A revolving duct sprayer needs a tube that carries its head well ahead of the drive and brings the liquid to it.

- Between the end faces of drive sleeve and head: 124.5 mm.
- Both have the same port, measured from its face: M14 × 1 thread 17.5 mm deep, then a 12.5 mm reamed bore to 26 mm.
- A 12 × 1.5 mm O-ring lies in a groove of that bore, 14.8 mm across, from 20.5 to 22.5 mm deep. It should be squeezed by about 20%.
- A clamp with a 17.0 mm bore grips the first 16 mm at the drive end.
- Liquid: water-based coatings and disinfectants, 150 bar, 1.8 l/min.
- It turns at about 60 rpm, and is washed down after use.
- Make 60 a year.

Pressure and wet chemicals call for stainless steel 304, turned from thick-walled pipe. The 10 mm bore carries 30 cm³/s at only 0.4 m/s, so it costs next to no pressure.

Each end has a thread for strength and a plain spigot for sealing. The spigot is 12.44 mm across, so the groove leaves (14.8 − 12.44) / 2 = 1.18 mm for the 1.5 mm cord: 21% squeeze. That doesn't depend on how hard the thread is tightened. A 1 mm taper at the tip leads it through the ring. The spigot ends at 25 mm, 1 mm short of the reamed bore's end.

Behind each thread a relief, 12.8 mm across, lets the shoulder seat. The spigot is the thinnest wall under pressure: 15 × (6.22² + 5²) / (6.22² − 5²) = 70 MPa of hoop stress, about a third of the yield strength.

The outside is ground to 16.97 mm so that the clamp grips evenly. Both ends are alike, so the lance can't be fitted the wrong way round.

The model, in build123d:

```python
"""Lance."""

from build123d import *

RUN = 0.06
SLIP = 0.03
LANCE_D, LANCE_L = 17, 124.5
LANCE_BORE, LANCE_THREAD, LANCE_THREAD_L, SPIGOT_L, PORT_D = 10, 14, 16, 25, 12.5
RELIEF_D = 12.8
RELIEF_L = 2
SPIGOT_D = PORT_D - RUN
SPIGOT_LEAD = (0.35, 1)


def turned(*profile):
    """Revolves a half section, given as (diameter, z) corners, about z."""
    with BuildSketch(Plane.XZ) as half:
        with BuildLine():
            Polyline(*[(d / 2, z) for d, z in profile], close=True)
        make_face()
    revolve(half.sketch, Axis.Z)


end, thread_end, tip = [LANCE_L / 2 + length for length in (0, LANCE_THREAD_L, SPIGOT_L)]
half = [(LANCE_D - SLIP, end), (RELIEF_D, end), (RELIEF_D, end + RELIEF_L), (LANCE_THREAD, end + RELIEF_L), (LANCE_THREAD, thread_end - 0.8),
        (SPIGOT_D, thread_end), (SPIGOT_D, tip - SPIGOT_LEAD[1]), (SPIGOT_D - 2 * SPIGOT_LEAD[0], tip), (LANCE_BORE, tip)]
with BuildPart() as lance:
    turned(*[(d, -z) for d, z in half[::-1]], *half)

result = lance.part
```
